- Closes the rear of a dry underwater camera housing, carries the camera's frame and cools its video encoder.
- Datum: the tube's end face, z into the tube.
- Tube: 96 mm outside; 89 bore for 6.5 mm, a taper to z = 9.25 that leads the O-rings in, then an 87 seal bore to z = 22. Three M3 screws enter at z = 4.5 (30, 150, 270 degrees).
- Camera frame: bears at z = 20, M3 at (-20, -26) and (20, 26).
- Encoder: 34 x 34 mm, 4 W, bears at z = 20, M2 at (±22, 0).
- Two M10 fittings with 20 mm shanks, from outside: cable at (0, 26), test vent at (0, -26). There is no room for nuts inside.
- 4.5 bar outside, fresh and salt water.
- 10 a year; it must pull out for service.

With no room for nuts, the M10 fittings need threads in the cap, 23 mm deep for their 20 mm shanks. So the cap stays solid: an 8 mm flange and a 20 mm spigot, 28 mm in all.

That also suits the encoder, which is screwed flat on the inner face. Its 4 W through 28 mm of aluminium 6061-T6 cost 4 x 0.028 / (167 x 0.00116) = 0.6 K; the water takes the rest.

The cap is turned, since it seals on its spigot. Two O-rings of 2.5 mm lie in 83 mm grooves, squeezed by a fifth. All M2 and M3 holes are blind, so only the two sealed ports go right through. The radial hole at 270 degrees ends 5 mm short of the vent's thread. Pressure pushes the flange on the tube, and three small screws are enough to keep it there. Two slots, 3 mm high, under the flange let a screwdriver pry the cap out without touching the seals.

The model, in CadQuery:

```python
"""Camera cap."""

import math
import cadquery as cq

THREAD_PITCH = {2: 0.4, 3: 0.5, 4: 0.7, 5: 0.8, 6: 1, 8: 1.25, 10: 1.5, 12: 1, 16: 1.5}


def polar(radius, angles):
    return [(radius * math.cos(math.radians(a)), radius * math.sin(math.radians(a))) for a in angles]


def tapped(part, face, points, d, depth):
    """A blind tapped hole at each point of a face, with two pitches of core hole under it."""
    pitch = THREAD_PITCH[d]
    return part.copyWorkplane(face).pushPoints(points).cboreHole(d - pitch, d, depth, depth + 2 * pitch)


def cut_flats(part, across, foot):
    """Two flats on a round piece, at +x and -x, from the height foot upward."""
    return part.cut(
        cq.Workplane("XY", origin=(0, 0, foot))
        .pushPoints([(across, 0), (-across, 0)])
        .box(across, across, across, centered=(True, True, False))
    )


def turned(outside, inside=()):
    """A turned piece from its outside and its bore, both as (r, z) with z rising."""
    inside = inside or [(0, outside[0][1]), (0, outside[-1][1])]
    return cq.Workplane("XZ").polyline([*outside, *reversed(inside)]).close().revolve(360, (0, 0, 0), (0, 1, 0))


PENETRATOR_THREAD = 10
CAMERA_D = 96
SEAL_PLAY = 0.1
SEAL_RELIEF = 1
PRY_GAP, PRY_CLEAR = 3, 0.5  # two slots between each cap's flange and its tube take a screwdriver, outside the spigot by the second size
EAR_OUT = 5


def radial(radius, z, angles):
    """Workplanes on a round face; their normals point outward."""
    return [cq.Workplane(cq.Plane((x, y, z), (0, 0, 1), (x, y, 0))) for x, y in polar(radius, angles)]


def cap_outside(d, bore, flange, land, spigot):
    r = (bore - SEAL_PLAY) / 2
    return [(d / 2 - 1, -flange), (d / 2, 1 - flange), (d / 2, 0), (r + SEAL_RELIEF, 0), (r + SEAL_RELIEF, land), (r, land + SEAL_RELIEF), (r, spigot - 1), (r - 1, spigot)]


def pry_flats(bore):
    return bore + 2 * (SEAL_RELIEF + PRY_CLEAR)


def groove_size(bore, cord):
    """Diameter and width of a groove that squeezes its O-ring by a fifth."""
    return bore - 1.6 * cord, round(1.32 * cord, 1)


def cut_grooves(part, bore, cord, places):
    d, width = groove_size(bore, cord)
    for z in places:
        part = part.cut(turned([(bore, z), (bore, z + width)], [(d / 2, z), (d / 2, z + width)]))
    return part


CAMERA_BORE = 87
CAMERA_CAP_FLANGE, CAMERA_SPIGOT, CAMERA_CORD, CAMERA_GROOVES, CAMERA_SCREW_Z, CAMERA_SCREW_ANGLES = 8, 20, 2.5, [9.5, 14.5], 4.5, [30, 150, 270]
FRAME_SCREWS, CAMERA_TAP, CAMERA_PORT_TAP, CAMERA_LAND = [(-20, -26), (20, 26)], 7.5, 23, 6.5
CAMERA_PORT, CAMERA_VENT = (0, 26), (0, -26)  # the cable enters over the video encoder, and the vent lies under it
CAMERA_CAP_OUTSIDE = cap_outside(CAMERA_D, CAMERA_BORE, CAMERA_CAP_FLANGE, CAMERA_LAND, CAMERA_SPIGOT)
ENCODER_SIZE = (34, 34, 14)
ENCODER_SCREWS = [(s * (ENCODER_SIZE[1] / 2 + EAR_OUT), 0) for s in (1, -1)]
ENCODER_TAP = 5

cap = turned(CAMERA_CAP_OUTSIDE)
cap = cut_grooves(cap, CAMERA_BORE, CAMERA_CORD, CAMERA_GROOVES)
cap = cut_flats(cap, pry_flats(CAMERA_BORE), -PRY_GAP)

outer_face = cq.Workplane("XY", origin=(0, 0, -CAMERA_CAP_FLANGE))
cap = (
    cap.copyWorkplane(outer_face)
    .pushPoints([CAMERA_PORT, CAMERA_VENT])
    .circle(PENETRATOR_THREAD / 2)
    .cutBlind(CAMERA_PORT_TAP)
    .copyWorkplane(outer_face)
    .pushPoints([CAMERA_PORT, CAMERA_VENT])
    .circle((PENETRATOR_THREAD - THREAD_PITCH[PENETRATOR_THREAD]) / 2)
    .cutBlind(CAMERA_CAP_FLANGE + CAMERA_SPIGOT)
)

inner_face = cq.Workplane("XY", origin=(0, 0, CAMERA_SPIGOT))
cap = tapped(cap, inner_face, FRAME_SCREWS, 3, CAMERA_TAP)
cap = tapped(cap, inner_face, ENCODER_SCREWS, 2, ENCODER_TAP)
for face in radial(CAMERA_BORE / 2 + SEAL_RELIEF, CAMERA_SCREW_Z, CAMERA_SCREW_ANGLES):
    cap = tapped(cap, face, [(0, 0)], 3, CAMERA_TAP)

result = cap
```
